- Datum: well axis at the top face of a 1.3 mm polycarbonate deck, Z up.
- This part must lock into the finished deck without hand assembly. Its hole is 6.3 mm at Z 0, widening downwards at 1° a side. Four pockets underneath are 7 mm across and 0.4 mm deep, parted by 1.5 mm teeth on the X and Y axes, with 3° draft.
- Heating block's pocket: 6.0 mm across at Z -9.2, 17° included and 12 mm deep.
- Holds 200 µL for DNA amplification on a clean, low-binding surface, under at least 5 mm of air. Heat crosses most of the heated wall within 1 s.
- Closures: film, at least 0.3 mm above the deck, or a plug 5.56 mm across and 3 mm long, up to 0.15 mm off centre.
- Loads: 40 N down in a rack, 25 N up.
- Pitch 9 mm; -80 to 121 °C; 192 million a year.

Medical polypropylene gives a low-binding surface and fills thin walls, so the well is injection moulded straight into the deck. The cone matches the block over 11 mm. Its 0.25 mm wall passes heat in about 0.25² / 0.12 = 0.5 s; it thickens only towards the neck and the floor.

Polypropylene doesn't bond to polycarbonate. A 7 mm rim therefore sits on the deck and four lugs fill its pockets, bearing on 3.7 mm², or 7 MPa at 25 N. Shrinkage of 1.6% opens 0.05 mm round the waist, which the rim covers, but tightens the slots on the teeth and centres the well.

The mouth is 5.46 mm for 0.1 mm of plug interference, with a lead-in to 5.96 mm. Film seals on the flat rim, 0.5 mm above the deck. At 20.2 mm deep, the bore leaves 6.6 mm above 200 µL. The gate hides in a dimple under the 0.5 mm floor, away from the seal.

The part in CadQuery (millimetres):

```python
"""Well. Origin: on the axis, level with the deck's top face."""

import cadquery as cq
from math import cos, radians, tan

PITCH = 9
WALL = 1.3                      # thickness of the deck
MARK_H = 0.1
SEAT_D, SEAT_DRAFT = 6.3, 1
POCKET_D, POCKET_H = 7, 0.4
TOOTH_W, POCKET_DRAFT = 1.5, 3
PP_SHRINK = 0.016
WELL_H = 20.7
RIM_D, RIM_H = 7, 0.5           # sealing face for film, stop for caps
RIM_DRAFT = 5
SHOULDER_D, CONE_H, CONE_ANGLE = 6, 11, 17
CONE_WALL = 0.25
MOUTH_D, PLUG_H = 5.46, 3       # parallel seat for the plug of a 0.2 mL strip cap
LEAD_OUT, LEAD_H = 0.25, 0.5    # lead-in for the plug
DEPTH, BORE_DRAFT = 20.2, 1
TIP_R = 0.9
FLOOR_R = 0.8
TIP_DIMPLE_D, TIP_DIMPLE_H = 1.1, 0.2       # sinks the gate; the well stands on the ring round it
TIP_GATE_D, TIP_SLOPE = 0.4, 20
DECK_Z = WELL_H - RIM_H         # the plate stands on its tips


def slope(degrees):
    return tan(radians(degrees))


def revolve_section(points, corner_r):
    """A round body from its half section, with the outer corner at its foot rounded."""
    section = cq.Sketch().polygon([*points, points[0]]).vertices(">(1,-1,0)").fillet(corner_r)
    return cq.Workplane("XZ").placeSketch(section).revolve(360, (0, 0, 0), (0, 1, 0))


def make_quarters(d):
    """A disc in the deck's underside, less the teeth: the four pockets, or the lugs that fill them."""
    quarters = (
        cq.Sketch()
        .circle(d / 2)
        .rect(PITCH, TOOTH_W, mode="s")
        .rect(TOOTH_W, PITCH, mode="s")
    )
    return (
        cq.Workplane("XY", origin=(0, 0, -WALL))
        .placeSketch(quarters)
        .extrude(POCKET_H, taper=POCKET_DRAFT)
    )


def make_bore():
    """The room inside a well."""
    half = CONE_ANGLE / 2
    floor = RIM_H - DEPTH
    # The inner cone runs parallel to the outer one, from the floor to its knee with the bore
    floor_r = SHOULDER_D / 2 - (CONE_H - WELL_H + DEPTH) * slope(half) - CONE_WALL / cos(radians(half))
    knee_h = (MOUTH_D / 2 - (DEPTH - PLUG_H) * slope(BORE_DRAFT) - floor_r) / (slope(half) - slope(BORE_DRAFT))
    return revolve_section(
        [(0, floor), (floor_r, floor), (floor_r + knee_h * slope(half), floor + knee_h),
         (MOUTH_D / 2, RIM_H - PLUG_H), (MOUTH_D / 2, RIM_H - LEAD_H),
         (MOUTH_D / 2 + LEAD_OUT, RIM_H), (0, RIM_H)],
        FLOOR_R,
    )


def make_cup():
    """The round outside of a well. The finished hole forms its waist, which is smaller by the shrinkage."""
    tip_r = SHOULDER_D / 2 - CONE_H * slope(CONE_ANGLE / 2)
    waist_r = SEAT_D / 2 * (1 - PP_SHRINK)
    dimple_z = TIP_DIMPLE_H - DECK_Z
    return revolve_section(
        [
            # Dimple with the gate mark in it
            (0, dimple_z - MARK_H), (TIP_GATE_D / 2, dimple_z - MARK_H),
            (TIP_GATE_D / 2 + MARK_H * slope(TIP_SLOPE), dimple_z),
            (TIP_DIMPLE_D / 2 - TIP_DIMPLE_H * slope(TIP_SLOPE), dimple_z), (TIP_DIMPLE_D / 2, -DECK_Z),
            (tip_r, -DECK_Z), (SHOULDER_D / 2, CONE_H - DECK_Z),                                # cone
            (waist_r + WALL * slope(SEAT_DRAFT), -WALL), (waist_r, 0),                          # neck, waist
            (RIM_D / 2, 0), (RIM_D / 2 - RIM_H * slope(RIM_DRAFT), RIM_H), (0, RIM_H),          # rim
        ],
        TIP_R,
    )


well = (
    make_cup()
    .union(make_quarters(POCKET_D * (1 - PP_SHRINK)))
    .cut(make_bore())
)

result = well
```
